Spray must not enter between a servo motor's end shield and its rear cover, which meet metal to metal on a flat plane. The shield has a groove 1.5 mm wide and 0.95 mm deep. Its centreline follows a 29.6 mm radius about the shaft axis, squared out above to ±23.6 wide and 34.6 high, and below to ±29.6 wide and 15.6 deep. The seal is laid in by hand, and must stay there by itself while leads are drawn through the cover and the cover is closed. The joint sees up to 110 °C and oily cleaning water. One goes into each of 10,000 motors a year.

A cut cord would need a glued joint and would spring out of the corners, so the seal is moulded to the groove's own outline. Fluororubber stands the heat and the oil.

The section is a round bead of 1.2 mm. The closed groove is 0.95 mm deep, so the bead is squeezed by 0.25 mm, about 21 %. Its 1.13 mm² fills some 79 % of the groove, which leaves the rubber room to spread while the metal faces meet.

The bead alone is narrower than the groove and would fall out. Along the longer runs it has small round nibs, 1.6 mm across and 0.6 mm high, which grip the 1.5 mm groove. They are lower than the bead and do not touch the sealing faces.

The mould parts halfway up the bead, so any flash lies at its sides, away from both sealing bands.

The part in CadQuery (millimetres):

```python
"""Cover seal. A round bead, moulded to the run of the shield's groove, with nibs that grip its walls."""

import math

import cadquery as cq

CORD = 1.2
SEAL_LAND = 1.6
NIB_D, NIB_H = 1.6, 0.6  # they keep the cover's seal in its groove
ROOM_R, ROOM_HALF, ROOM_TOP, ROOM_LOW, ROOM_CORNER, ROOM_HOLLOW = 28, 22, 33, -14, 1.8, 2.6


def mouth_section(grow=0):
    """The cover's opening, made larger all round by grow."""
    r, half, top, low = ROOM_R + grow, ROOM_HALF + grow, ROOM_TOP + grow, ROOM_LOW - grow
    corner, hollow = ROOM_CORNER + grow, ROOM_HOLLOW - grow

    # centres of the hollows' arcs, and where those arcs touch the round
    high_x, low_y = half + hollow, low - hollow
    high_y = math.sqrt((r + hollow) ** 2 - high_x**2)
    low_x = math.sqrt((r + hollow) ** 2 - low_y**2)
    k = r / (r + hollow)

    return (
        cq.Workplane("XY")
        .moveTo(r, low + corner)
        .lineTo(r, 0)
        .tangentArcPoint((k * high_x, k * high_y), relative=False)
        .tangentArcPoint((half, high_y), relative=False)
        .lineTo(half, top - corner)
        .tangentArcPoint((half - corner, top), relative=False)
        .lineTo(corner - half, top)
        .tangentArcPoint((-half, top - corner), relative=False)
        .lineTo(-half, high_y)
        .tangentArcPoint((-k * high_x, k * high_y), relative=False)
        .tangentArcPoint((-r, 0), relative=False)
        .lineTo(-r, low + corner)
        .tangentArcPoint((corner - r, low), relative=False)
        .lineTo(-low_x, low)
        .tangentArcPoint((-k * low_x, k * low_y), relative=False)
        .tangentArcPoint((k * low_x, k * low_y), relative=False)
        .tangentArcPoint((low_x, low), relative=False)
        .lineTo(r - corner, low)
        .tangentArcPoint((r, low + corner), relative=False)
        .close()
    )


path = mouth_section(SEAL_LAND)
start = (ROOM_R + SEAL_LAND, ROOM_LOW + ROOM_CORNER, 0)
bead = cq.Workplane("ZX", origin=start).circle(CORD / 2).sweep(path, transition="transformed")

nib_points = [
    edge.positionAt(at) for edge in path.edges().vals() if edge.Length() > 10 for at in (0.2, 0.8)
]
nibs = cq.Workplane("XY").pushPoints(nib_points).cylinder(NIB_H, NIB_D / 2)

result = bead.union(nibs)
```
